- Head of a robot's turning column: it carries two arm drives, closes the column and holds the round covers.
- Datum: turning axis; x along the blades; z 0 on the column's flange.
- Column: M3 at (±65, ±53) and (±49, ±68); 6 mm dowels at (84, 21) and (-84, -21).
- Reducers at y ±49: body 54 mm, flange 74 x 7 mm seated at z 7. Eight M3 screws from below on a 64 mm circle, one at 25° (mirrored at y -49).
- Motor posts below, M4: (10, -8), (40, -31), (55, 44) and diametrically opposite.
- Cover bars below, M3: (±116, ±5). Earth bar below: two M3, 19 mm apart, at radius 118.5 mm and 45°.
- Covers: 258 mm outside, 1.5 mm thick, tops at z 9.
- The arms' lowest parts swing at z 16.
- Each extended arm tilts its reducer with about 20 N m.
- Clean room; 300 a year.

Everything on the head is located by this one plate, so it is milled from 6061-T6: the underside with its dowel holes first, then the top with the reducer seats.

It is 12 mm thick. Each reducer sits in a recess 5 mm deep, centred by its 54 mm bore; the recess itself has 1 mm of play. The 7 mm below it take a sunk M3 head and leave 3.6 mm under that head. A tilt of 20 N m loads the worst of eight screws with 4 × 20 / (8 × 0.064) = 156 N.

All screws from above are sunk. The arms pass 4 mm over the plate, and an M4 head is 4 mm high. The counterbores for column, cover bars and earth bar also hold serrated washers that bite through the anodising and carry the earth.

Up to z 9 the edge is 255 mm across and centres the covers. Above that a 258 mm lip covers their top edges, with a 2 mm round.

The model, in FreeCAD:

```python
"""Top plate."""

import math
import FreeCAD as App
import Part
from FreeCAD import Vector

UP = Vector(0, 0, 1)
DOWN = Vector(0, 0, -1)
SIDES = (-1, 1)


def swung(x, y, angle):
    c, s = math.cos(math.radians(angle)), math.sin(math.radians(angle))
    return x * c - y * s, x * s + y * c


def bolt_circle(d, count, start=0):
    return [swung(d / 2, 0, start + 360 * k / count) for k in range(count)]


def both_sides(*points):
    return [(s * x, y) for s in SIDES for x, y in points]


def corners(x, y):
    return both_sides((x, -y), (x, y))


def level(points, z):
    return [Vector(x, y, z) for x, y in points]


CLEAR = {2.5: 2.9, 3: 3.4, 4: 4.5, 5: 5.5, 6: 6.6}
COUNTERBORE = {2.5: 5, 3: 6, 4: 8, 5: 10, 6: 11}
SUNK = 0.4  # a cap head lies this far under the face
STARS = {3: (6, 0.4, 9), 4: (8, 0.5, 11), 5: (10, 0.6, 11)}  # serrated washers DIN 6798 A, at each joint that carries the earth: diameter, thickness, teeth
STAR_BORE = {3: 6.5, 5: 11}
EDGE, BURR = 0.5, 0.2  # broken edges and lead-ins; the same on short spigots
SLIP = 0.02
UPPER_R = 129
UPPER_T = 1.5
SEAM_SCREW = 5
SEAM_HEAD_SCREWS = [(116, s * SEAM_SCREW) for s in SIDES]
TOP_Z, TOP_T, TOP_LIP, TOP_ROUND = 511, 12, 3, 2
TOP_UNDER = TOP_Z - TOP_T
SHOULDER_Y = 49
COLUMN_SCREWS = corners(65, 53) + corners(49, 68)
COLUMN_DOWELS = [(s * 84, s * 21) for s in SIDES]
DOWEL_MOUTH = (8, 3)
ARM_POSTS = [(10, -8), (40, -31), (55, 44)]  # the right arm's motor plate; the left one's stand opposite
EARTH_R = 118.5
EARTH_ANGLE = 45
EARTH_PITCH = 19
EARTH_SCREWS = [swung(EARTH_R, s * EARTH_PITCH / 2, EARTH_ANGLE) for s in SIDES]
ARM_SEAT = 506
SHOULDER_CLOCK = 70
ARM_REDUCER = dict(flange=74, flange_t=7, bolts=64, count=8, body=54, depth=26, face=19, end=32.5, bore=14, shaft=18, output=45, out_bolts=34, out_screw=3, input=27, in_bolts=20.5)
FLANGE_PLAY = 1


def drill(part, d, depth, mouths, way=DOWN):
    return part.cut([Part.makeCylinder(d / 2, depth, mouth, way) for mouth in mouths])


def counterbore(part, m, depth, mouths, way=DOWN):
    part = drill(part, CLEAR[m], depth, mouths, way)
    return drill(part, COUNTERBORE[m], m + SUNK, mouths, way)


def earthed_counterbore(part, m, depth, mouths, way=DOWN):
    """With room for a serrated washer under the head."""
    part = drill(part, CLEAR[m], depth, mouths, way)
    return drill(part, STAR_BORE[m], m + SUNK + STARS[m][1], mouths, way)


def bore(part, d, depth, mouths, way=DOWN):
    """A reamed or bored hole, with its lead-in."""
    part = drill(part, d, depth, mouths, way)
    return part.cut([Part.makeCone(d / 2 + EDGE, d / 2, EDGE, mouth, way) for mouth in mouths])


def mouth_edges(part, z):
    """The mouths of the holes in the flat faces at that height."""
    faces = [f for f in part.Faces if abs(f.CenterOfMass.z - z) < 0.01]
    return [edge for face in faces for wire in face.Wires if not wire.isSame(face.OuterWire) for edge in wire.Edges]


def flange_bolts(g, start=0):
    return bolt_circle(g["bolts"], g["count"], start)


spigot, lip = UPPER_R - UPPER_T, TOP_T - TOP_LIP
round_r, round_z = UPPER_R - TOP_ROUND, TOP_T - TOP_ROUND  # centre of the rounded rim
outline = Part.makePolygon([Vector(r, 0, z) for r, z in [
    (round_r, TOP_T), (0, TOP_T), (0, 0),
    (spigot - BURR, 0), (spigot, BURR), (spigot, lip),
    (UPPER_R - BURR, lip), (UPPER_R, lip + BURR), (UPPER_R, round_z),
]])
diagonal = TOP_ROUND * math.sqrt(0.5)
rim = Part.Arc(
    Vector(UPPER_R, 0, round_z),
    Vector(round_r + diagonal, 0, round_z + diagonal),
    Vector(round_r, 0, TOP_T),
).toShape()
part = Part.Face(Part.Wire(outline.Edges + [rim])).revolve(Vector(0, 0, 0), UP, 360)

for s in SIDES:
    part = bore(part, ARM_REDUCER["body"], TOP_T, [Vector(0, s * SHOULDER_Y, ARM_SEAT - TOP_UNDER)])
    part = drill(part, ARM_REDUCER["flange"] + FLANGE_PLAY, TOP_Z - ARM_SEAT, [Vector(0, s * SHOULDER_Y, TOP_T)])
    part = counterbore(part, 3, TOP_T, [Vector(x, y + s * SHOULDER_Y, 0) for x, y in flange_bolts(ARM_REDUCER, s * SHOULDER_CLOCK)], UP)
    part = counterbore(part, 4, TOP_T, [Vector(s * x, s * y, TOP_T) for x, y in ARM_POSTS])
    part = earthed_counterbore(part, 3, TOP_T, [Vector(s * x, y, TOP_T) for x, y in SEAM_HEAD_SCREWS])
part = earthed_counterbore(part, 3, TOP_T, level(COLUMN_SCREWS + EARTH_SCREWS, TOP_T))
part = bore(part, 6 + SLIP, TOP_T, level(COLUMN_DOWELS, 0), UP)
part = drill(part, *DOWEL_MOUTH, level(COLUMN_DOWELS, TOP_T))
part = part.removeSplitter()
part = part.makeChamfer(BURR, mouth_edges(part, TOP_T))

result = part
Part.show(result)
```
